The geared motor of a floor conveyor stands on two of these supports, which are welded across two floor members 365 mm apart between centres, each 50.8 mm wide. Their tops must lie 63.5 mm above the floor members. Along each support, the motor's foot has two 14 mm holes 260 mm apart, placed 47.5 and 57.5 mm inside the members' centre lines. The chain pulls toward the member that is 57.5 mm from a hole; to tension it the motor must slide 2 mm that way and 18 mm the other. The chain loads the nearer support with 5.4 kN level, 150 mm above it, and 2.9 kN down; the motor weighs 61 kg. Nobody can reach in from below. A hundred a year, near a wet floor.

With no access from below, loose nuts can't be held. A hollow section solves this: a tapped bar slides in from its open end and takes both bolts. I choose 50.8 × 63.5 mm with a 4.76 mm wall, which has the height asked for and leaves 41 mm inside for the bar.

The level pull acts 213 mm above the floor members and tips the motor with 1.15 kN m, about 3.2 kN at each of them. With the weight and the downward pull it is near 4.7 kN, 57 mm from a bolt: 0.27 kN m, or some 21 MPa at the slot. S235 has strength to spare, and the height decides the size.

The top wall has two 13.5 mm slots with 20 mm between end centres, set 8 mm off the motor's nominal place to give 2 and 18 mm of travel. One side has a 10 mm hole level with each slot. The length is 460 mm, so both ends rest fully on the floor members.

CAD program (build123d, mm):

```python
"""Bearer. Its origin is the tube's middle; the floor members, here called sleepers, have their centre lines at y = -165 and 200 and their tops at z = -31.75."""

import math
from build123d import *

IN = 25.4  # bar, tube and plate are stocked in inch sizes
T5 = 4.76
T13 = 12.7
WALL = T5
LIGHT = 2 * IN
CHAIN_12B = (19.05, 12.07, 11.68, 1.8, 16.1, 5.72, 22.7, 11.0)
UCP205 = (IN, 36.5, 140, 38, 105, 13, 15, 71, 34.1, 14.3, 33.8)
KEY_12 = (12, 8, 5, 3.3)
MOTOR_SLOT, MOTOR_SHIFT = 20, 8  # a geared motor slides 2 in and 18 out to tension its chain
CYCLO_4 = (235, 150, 40, 52, KEY_12, 35, 1.5, 14)
CYCLO_BOLTS = 130
SLEEPER_TOP, BED_H, PEDESTAL_H = T13 + LIGHT, 2.5 * IN, 2.25 * IN  # the sleepers lie on pads; bearers and pedestals stand on them
COUNTER_Y, COUNTER_Z = -1035, SLEEPER_TOP + PEDESTAL_H + UCP205[1]
INFEED_TEETH = 19
INFEED_LINKS = 46
INFEED_Z = SLEEPER_TOP + BED_H + CYCLO_4[1]
BEARER_L = 460
BEARER_Y = -1275
BEARER_HOLE = 10
UP = (Align.CENTER, Align.CENTER, Align.MIN)
PLANES = {"X": Plane.YZ, "Y": Plane.ZX, "Z": Plane.XY}
CLEAR = {4: 4.5, 5: 5.5, 6: 6.6, 8: 9, 10: 11, 12: 13.5, 16: 17.5, 20: 20.5, 24: 26}


def toward(at, along):
    return Plane(at, z_dir=along).location


def hole(at, along, d, depth):
    """Cuts a round hole into the piece that is being built."""
    with Locations(toward(at, along)):
        Cylinder(d / 2, depth, align=UP, mode=Mode.SUBTRACT)


def box_tube(axis, size, wall=WALL):
    """A sawn hollow section along an axis, about its middle; size is x, y, z."""
    k = "XYZ".index(axis)
    w, h = size[(k + 1) % 3], size[(k + 2) % 3]
    with BuildPart() as tube:
        with BuildSketch(PLANES[axis]):
            RectangleRounded(w, h, 2 * wall)
            RectangleRounded(w - 2 * wall, h - 2 * wall, wall, mode=Mode.SUBTRACT)
        extrude(amount=size[k] / 2, both=True)
    return tube.part


def pitch_radius(chain, teeth):
    return chain[0] / 2 / math.sin(math.pi / teeth)


def spans(chain, wheels):
    """For each wheel: the angle at which the chain leaves it, the pitches to the next wheel, and those round that wheel."""
    leave, runs = [], []
    for (y0, z0, n0), (y1, z1, n1) in zip(wheels, wheels[1:] + wheels[:1]):
        apart, step = math.hypot(y1 - y0, z1 - z0), pitch_radius(chain, n0) - pitch_radius(chain, n1)
        leave.append(math.degrees(math.atan2(z1 - z0, y1 - y0) + math.acos(step / apart)))
        runs.append(math.sqrt(apart ** 2 - step ** 2) / chain[0])
    wraps = [(a - b) % 360 * wheel[2] / 360 for a, b, wheel in zip(leave, leave[1:] + leave[:1], wheels[1:] + wheels[:1])]
    return list(zip(leave, runs, wraps))


def taut(chain, links, wheels_at, near, far):
    """The wheels, with the movable one set so that a chain of so many links is taut."""
    for _ in range(40):
        middle = (near + far) / 2
        if sum(run + wrap for _, run, wrap in spans(chain, wheels_at(middle))) < links:
            near = middle
        else:
            far = middle
    return wheels_at(near)


INFEED_LOOP = (CHAIN_12B, taut(CHAIN_12B, INFEED_LINKS, lambda y: [(COUNTER_Y, COUNTER_Z, INFEED_TEETH), (y, INFEED_Z, INFEED_TEETH)], -1150, -1450), 90)
INFEED_Y = INFEED_LOOP[1][1][0]
BEARER_SLOTS = [INFEED_Y - MOTOR_SHIFT + y * CYCLO_BOLTS - BEARER_Y for y in (-1, 1)]

with BuildPart() as bearer:
    add(box_tube("Y", (LIGHT, BEARER_L, BED_H)))
    with BuildSketch(Plane.XY.offset(BED_H / 2)):
        with Locations(*[(0, y) for y in BEARER_SLOTS]):
            SlotCenterToCenter(MOTOR_SLOT, CLEAR[12], rotation=90)
    extrude(amount=-WALL, mode=Mode.SUBTRACT)
    for y in BEARER_SLOTS:
        hole((LIGHT / 2, y, 0), (-1, 0, 0), BEARER_HOLE, WALL)

result = bearer.part
```
